Close the outer end of a pinion's bearing bore in an oil-filled gear case. Datum: floor of the case's recess, z outward; mm.

- Recess: 141 diameter, 12 deep, with four M6 threads on a 119 circle.
- Bearing bore: 95 diameter, running inward from z 0, with a 1 mm, 45 deg lead-in at its mouth.
- Bearing: its outer ring ends at z -8 and must be kept from creeping out, with about 0.1 of float. Leave its face open inside 87 diameter.
- A turning washer, 66 across, reaches up to z 0.
- Seal: oil stands above the bore's middle, without pressure.
- The outside is washed down.
- 240 a year; opened for repairs.

There is no pressure and hardly any thrust, so the cap is a simple S355 turning with four drilled holes and two threads.

Its flange, 140 x 12, fills the recess and ends flush with the case. A spigot of 94.9 centres it in the bore and reaches to z -7.9, which leaves the bearing's outer ring its 0.1 of float. Inside, the spigot is open to 87 and the cap is hollowed to z 2, so the turning washer has 2 of room.

An O-ring groove in the spigot, 1.9 deep, seals on the bore itself. The space there is 1.95, so a 2.5 cord is squeezed by 22 %. The seal does not depend on how hard the screws are pulled, and it comes out with the cap. The M6 heads are sunk 6.5 and stay below the face.

A plain cap couldn't be drawn out for a repair: it lies flush, with only 0.5 of gap round it, and the O-ring grips the bore. So two M6 threads go through the flange, opposite each other on the 119 circle and midway between the screw holes. Two of its own M6 x 16 screws then push on the recess's floor and lift it by 4, enough to free the O-ring and grip the flange. Between repairs these threads are kept full of grease, so that the wash water doesn't rust them.

The part in OpenSCAD (millimetres):

```openscad
// Pinion cap.

$fn = 240;

SCREW_D = 6;
SCREW_CLEARANCE_D = 6.6;
SCREW_SINK = [11, 6.5];  // diameter, depth

CASE_T = 154;
PINION_BEARING = [60, 95, 18];  // NU 1012: bore, outside, width
PINION_BEARING_Z = 116;  // where it starts, measured like CASE_T from the case's inner side
PINION_FLOAT = 0.1;  // its outer ring's float at each end
PINION_SHOULDER_D = 87;
PINION_CAP_D = 140;
PINION_CAP_T = 12;
PINION_CAP_PCD = 119;
CAP_GROOVE_DEPTH = 1.9;
CAP_GROOVE_Z = [-5.2, -1.8];
PINION_CAP_SPIGOT = CASE_T - PINION_CAP_T - PINION_BEARING_Z - PINION_BEARING[2] - PINION_FLOAT;
PINION_CAP_R = PINION_BEARING[1] / 2 - 0.05;

SPIGOT_CHAMFER = 1;
FLANGE_CHAMFER = 0.5;
TOP_CHAMFER = 1;

eps = 0.01;

// Children at count places on a pitch circle.
module circle_of(count, pcd, start = 0) {
    for (k = [0 : count - 1])
        rotate([0, 0, start + 360 * k / count])
            translate([pcd / 2, 0, 0])
                children();
}

module pinion_cap_blank() {
    rotate_extrude()
        polygon([
            [0, 2],
            [PINION_SHOULDER_D / 2, 2],
            [PINION_SHOULDER_D / 2, -PINION_CAP_SPIGOT],
            [PINION_CAP_R - SPIGOT_CHAMFER, -PINION_CAP_SPIGOT],
            [PINION_CAP_R, -PINION_CAP_SPIGOT + SPIGOT_CHAMFER],
            [PINION_CAP_R, CAP_GROOVE_Z[0]],
            [PINION_CAP_R - CAP_GROOVE_DEPTH, CAP_GROOVE_Z[0]],
            [PINION_CAP_R - CAP_GROOVE_DEPTH, CAP_GROOVE_Z[1]],
            [PINION_CAP_R, CAP_GROOVE_Z[1]],
            [PINION_CAP_R, 0],
            [PINION_CAP_D / 2 - FLANGE_CHAMFER, 0],
            [PINION_CAP_D / 2, FLANGE_CHAMFER],
            [PINION_CAP_D / 2, PINION_CAP_T - TOP_CHAMFER],
            [PINION_CAP_D / 2 - TOP_CHAMFER, PINION_CAP_T],
            [0, PINION_CAP_T]
        ]);
}

module through_hole(d) {
    translate([0, 0, -eps])
        cylinder(d = d, h = PINION_CAP_T + 2 * eps);
}

module screw_hole() {
    through_hole(SCREW_CLEARANCE_D);
    translate([0, 0, PINION_CAP_T - SCREW_SINK[1]])
        cylinder(d = SCREW_SINK[0], h = SCREW_SINK[1] + eps);
}

difference() {
    pinion_cap_blank();

    circle_of(4, PINION_CAP_PCD, 45)
        screw_hole();

    // two of the cap's screws push it off the recess's floor here
    circle_of(2, PINION_CAP_PCD)
        through_hole(SCREW_D);
}
```
